Users change the syringe of a laboratory pump often. This part clamps the syringe's plunger to the pump's moving arm.

- Plunger button: a 6.35 mm upright cylinder, cross-drilled to pass M4.
- Arm: front face 9.5 wide and 9 high, the datum. In it is a half-round seat of 6.4 diameter, its bottom 3.2 behind the face. From there an M4 thread runs 11.5 further back, on the centre of the face.
- The plunger pulls or pushes with up to 145 N across the clamping axis. The button must not slip, with a factor of two in hand.
- Started by hand, tightened with a common key.
- The head should not stand out beyond the arm's face sideways.
- Reagents may drip on it.
- 1,500 a year.

Friction has to hold the button: 145 N with a factor of two is 290 N. At 1 N m an M4 screw clamps with about 1 / (0.2 x 0.004) = 1250 N. Two faces at a friction of 0.15 then hold 375 N. Fingers on so small a knob reach perhaps 0.2 N m, or 75 N, so the end has a 4 mm hexagon socket for a key.

The screw is turned from 303, which stands drips and cuts well. Its 3 mm relief under the shoulder sees 177 MPa of tension plus twist, so the bar should be cold drawn.

The threaded end is 13 long: through the button it still enters the arm's thread by over 6. An 8 mm shoulder bears on the button. The knob is 9 across, within the arm's face, with a straight knurl of 28 flutes for starting by hand.

CAD program (CadQuery, mm):

```python
"""Thumbscrew. Origin: the middle of the shoulder that clamps the plunger's button."""

import math
import cadquery as cq

DRILL_POINT = 140
KNOB_D, KNOB_L, KNOB_FLUTES, FLUTE_DEPTH, NECK_D, NECK_L, KNOB_HEX, KNOB_HEX_L, KNOB_HEX_MOUTH = 9, 10, 28, 0.25, 8, 5, 4, 3.5, 0.4
THUMB_M, THUMB_L, THUMB_RELIEF_D, THUMB_RELIEF_L = 4, 13, 3, 1.5


def turned(profile):
    """A solid of revolution about z through (radius, z) points."""
    return cq.Workplane("XZ").polyline(profile).close().revolve(360, (0, 0), (0, 1))


def drill_point(d):
    return d / 2 / math.tan(math.radians(DRILL_POINT / 2))


def drilled(d, depth, mouth):
    """What a drill takes away, from z = 0 down."""
    return turned([(0, 0), (d / 2 + mouth, 0), (d / 2, -mouth), (d / 2, -depth), (0, -depth - drill_point(d))])


def thumbscrew_profile():
    top, m, relief = NECK_L + KNOB_L, THUMB_M / 2, THUMB_RELIEF_D / 2
    return [(0, top), (KNOB_D / 2 - 0.5, top), (KNOB_D / 2, top - 0.5), (KNOB_D / 2, NECK_L + 0.5), (NECK_D / 2, NECK_L), (NECK_D / 2, 0),
            (relief, 0), (relief, -THUMB_RELIEF_L), (m, -THUMB_RELIEF_L), (m, 0.5 - THUMB_L), (m - 0.5, -THUMB_L), (0, -THUMB_L)]


top = NECK_L + KNOB_L

# straight knurl
flutes = (
    cq.Sketch()
    .parray(KNOB_D / 2, 0, 360, KNOB_FLUTES)
    .polygon([(-FLUTE_DEPTH, 0), (0.1, -FLUTE_DEPTH - 0.1), (0.1, FLUTE_DEPTH + 0.1), (-FLUTE_DEPTH, 0)])
)
knurl = cq.Workplane("XY", origin=(0, 0, NECK_L)).placeSketch(flutes).extrude(KNOB_L)

# hex socket, corners on the x axis
socket = (
    cq.Workplane("XY", origin=(0, 0, top))
    .polygon(6, KNOB_HEX, circumscribed=True)
    .extrude(-KNOB_HEX_L)
    .rotate((0, 0, 0), (0, 0, 1), 30)
)

result = (
    turned(thumbscrew_profile())
    .cut(knurl)
    .cut(socket)
    # the socket's mouth, and chip room under it
    .cut(drilled(KNOB_HEX, KNOB_HEX_L + 1, KNOB_HEX_MOUTH).translate((0, 0, top)))
)
```
